Each drive of a prosthetic hand needs a housing that also carries its finger. The knuckle axis is x; the finger points along z and closes toward y.

A 16.3 × 5 mm wheel turns at the origin between two 2 mm long bushes, 9.5 mm outside at +x and 5.5 mm at −x. The worm, 8.2 mm across, lies along z at y −11.03. Its 5.5 mm upper bush spans z 3.25 to 5.25 and takes thrust upward, 266 N at worst. A 9 mm thrust bearing and a collar, M10 × 0.5 with a 10.2 mm pilot, enter from below. A lever starts at x 4.6. A link starts at x −4.65; its bush, 3.5 mm bore, sits at y 5.4, z −2.2 and takes 344 N. The palm's bar faces y 1.5, with M2.5 screws at z −19 and −25.5. The finger's fork, 12.4 mm inside, must stop 9° behind straight. Yearly need: 300.

Everything here depends on the worm and wheel axes staying 11.03 mm apart, so one piece of milled 7075-T6 locates both.

In front the block is 9.1 mm wide, which clears lever and link. A 5.1 mm slot for the wheel leaves 2 mm walls, just the length of the bushes. Behind, it widens to 12 mm round the worm; that still leaves 0.9 mm beside the collar's pilot and fits the 12.4 mm fork.

The link's stud is milled in one with the block, 3.5 mm thick and 1.45 mm long. With 344 N at 0.7 mm, bending is 344 × 0.7 / 4.2 = 57 MPa, well within this alloy.

The upper bush's bore ends in a 4.9 mm shoulder that takes the upward thrust. A rounded hood closes the worm in, and its slope is the stop on which the fork's heel lands at 9°. A 4.5 mm thick tang reaches down the palm's bar and is tapped for both screws. An M2 screw from behind locks the collar.

CAD program (CadQuery, mm):

```python
"""Knuckle block."""

import math
import cadquery as cq

CENTRES = 11.03
CLUTCH_D = 9.5
BUSH_D = 5.5
BUSH_L = 2
BUSH_STOP_D, BUSH_STOP_RELIEF = 4.9, 0.5  # bore and depth behind the shoulder on which the worm's upper bush takes the thrust of opening
BLOCK_W, BLOCK_BACK, BLOCK_FOOT, HOOD_R, BLOCK_ROUND = 12, -18.2, -15, 7.9, 4  # the hood covers the worm's upper bush, so the finger's heel starts a little high
EAR_R, EAR_W, EAR_BACK, CHIN = 9.5, 9.1, -6.6, 5  # the block is narrower in front, where link and lever lie beside it
TANG_Y = (-3, 1.5)
TANG_END = -29
TANG_R = 2.2
TANG_SCREWS_Z = (-19, -25.5)
TANG_THREAD = 2.5
SLOT_W = 5.1
SLOT_R = 1.6
SLOT_STEPS = ((-4.6, -8.9, 12), (-6.4, -7.4, 7.4), (-7.7, -5.8, 5.8))  # floor y, from z, to z
WORM_ROOM_D = 8.6
WORM_ROOM_TOP = 3.25
THRUST_ROOM_TOP = -5
SEAT_EDGE = 0.2
LOCK_Z = -13.2
LOCK_THREAD = 2
COLLAR_THREAD = 10
PILOT_D = 10.2
PILOT_TOP = -12.2
BLOCK_TAP_TOP = -8.4
FINE_PITCH = 0.5
STUD_D = 3.5
BLOCK_STUD = (5.8, 22)


def polar(radius, angle):
    """(y, z) in a drive's frame, the angle counted from +y in the closing sense."""
    return radius * math.cos(math.radians(angle)), -radius * math.sin(math.radians(angle))


HOOD_SLOPE = math.degrees(math.asin((EAR_R - HOOD_R) / -(BLOCK_BACK + HOOD_R)))  # an open finger that is pushed back by this much lands on the hood
HOOD_CENTRE = cq.Vector(BLOCK_BACK + HOOD_R, 0)
HOOD_TOP = HOOD_CENTRE + cq.Vector(polar(HOOD_R, -90 - HOOD_SLOPE))
HOOD_MID = HOOD_CENTRE + cq.Vector(polar(HOOD_R, -135 - HOOD_SLOPE / 2))
EAR_TOP = cq.Vector(polar(EAR_R, -90 - HOOD_SLOPE))


def block_outline():
    """The knuckle block from the side: hood over the worm, round ear over the wheel, and the tang that is screwed to the palm."""
    foot_angle = math.degrees(math.atan2(-BLOCK_FOOT, CHIN) - math.acos(EAR_R / math.hypot(CHIN, BLOCK_FOOT)))
    return (
        cq.Workplane("YZ")
        .polyline([(BLOCK_BACK, 0), (BLOCK_BACK, BLOCK_FOOT), (TANG_Y[0], BLOCK_FOOT), (TANG_Y[0], TANG_END),
                   (TANG_Y[1], TANG_END), (TANG_Y[1], BLOCK_FOOT), (CHIN, BLOCK_FOOT), polar(EAR_R, foot_angle)])
        .threePointArc(polar(EAR_R, (foot_angle - 90 - HOOD_SLOPE) / 2), (EAR_TOP.x, EAR_TOP.y))
        .lineTo(HOOD_TOP.x, HOOD_TOP.y)
        .threePointArc((HOOD_MID.x, HOOD_MID.y), (BLOCK_BACK, 0))
        .close()
        .extrude(BLOCK_W, both=True)
        .edges("|X")
        .edges(cq.selectors.BoxSelector((-1, TANG_Y[0] - 1, BLOCK_FOOT - 1), (1, TANG_Y[1] + 1, BLOCK_FOOT + 1)))
        .fillet(TANG_R)
    )


def hood():
    """The rounding of the block's back and top, which runs straight out over the ear."""
    beyond, below = EAR_TOP + (EAR_TOP - HOOD_TOP) * 1.5, TANG_END - 1
    return (
        cq.Workplane("YZ")
        .polyline([(BLOCK_BACK, 0), (BLOCK_BACK, below), (beyond.x, below), (beyond.x, beyond.y), (HOOD_TOP.x, HOOD_TOP.y)])
        .threePointArc((HOOD_MID.x, HOOD_MID.y), (BLOCK_BACK, 0))
        .close()
        .extrude(BLOCK_W / 2, both=True)
        .faces("|X")
        .edges()
        .filter(lambda e: e.Center().z > below + 1 and e.Center().y < beyond.x - 1)
        .fillet(BLOCK_ROUND)
    )


part = hood().intersect(block_outline())

cheek = cq.Workplane("XY", origin=(EAR_W / 2, EAR_BACK, -40)).box(BLOCK_W, 30, 60, centered=False)
part = part.cut(cheek).cut(cheek.mirror("YZ"))

# room for the worm, its bushes and its collar
pilot, pocket, seat_top = PILOT_D / 2, (COLLAR_THREAD - FINE_PITCH) / 2, WORM_ROOM_TOP + BUSH_L
worm_room = (
    cq.Workplane("XZ")
    .polyline([(0, BLOCK_FOOT), (pilot + SEAT_EDGE, BLOCK_FOOT), (pilot, BLOCK_FOOT + SEAT_EDGE), (pilot, PILOT_TOP), (COLLAR_THREAD / 2, PILOT_TOP), (COLLAR_THREAD / 2, BLOCK_TAP_TOP),
               (pocket, BLOCK_TAP_TOP), (pocket, THRUST_ROOM_TOP), (WORM_ROOM_D / 2, THRUST_ROOM_TOP), (WORM_ROOM_D / 2, WORM_ROOM_TOP), (BUSH_D / 2, WORM_ROOM_TOP),
               (BUSH_D / 2, seat_top), (BUSH_STOP_D / 2, seat_top), (BUSH_STOP_D / 2, seat_top + BUSH_STOP_RELIEF), (0, seat_top + BUSH_STOP_RELIEF)])
    .close()
    .revolve(360, (0, 0, 0), (0, 1, 0))
    .translate((0, -CENTRES, 0))
)
part = part.cut(worm_room)

for floor, start, end in SLOT_STEPS:
    slot = (
        cq.Workplane("XZ", origin=(0, floor, (start + end) / 2))
        .rect(SLOT_W, end - start)
        .extrude(floor - EAR_R - 1)
        .edges("|Y")
        .fillet(SLOT_R)
    )
    part = part.cut(slot)

# seats of the clutch (+x) and the bush (-x), each with a broken edge
side, clutch, bush = EAR_W / 2, CLUTCH_D / 2, BUSH_D / 2
seats = (
    cq.Workplane("XY")
    .polyline([(-side, 0), (-side, bush + SEAT_EDGE), (-side + SEAT_EDGE, bush), (0, bush),
               (0, clutch), (side - SEAT_EDGE, clutch), (side, clutch + SEAT_EDGE), (side, 0)])
    .close()
    .revolve(360, (0, 0, 0), (1, 0, 0))
)
part = part.cut(seats)

stud = (
    cq.Workplane("YZ", origin=(-BLOCK_W / 2, 0, 0))
    .center(*polar(*BLOCK_STUD))
    .circle(STUD_D / 2)
    .extrude((BLOCK_W - EAR_W) / 2)
)
part = part.union(stud)

lock = cq.Workplane("XZ", origin=(0, -CENTRES, LOCK_Z)).circle(LOCK_THREAD / 2).extrude(-CENTRES - BLOCK_BACK)
tang_screws = (
    cq.Workplane("XZ", origin=(0, TANG_Y[1], 0))
    .pushPoints([(0, z) for z in TANG_SCREWS_Z])
    .circle(TANG_THREAD / 2)
    .extrude(TANG_Y[1] - TANG_Y[0])
)
part = part.cut(lock).cut(tang_screws)

result = part
```
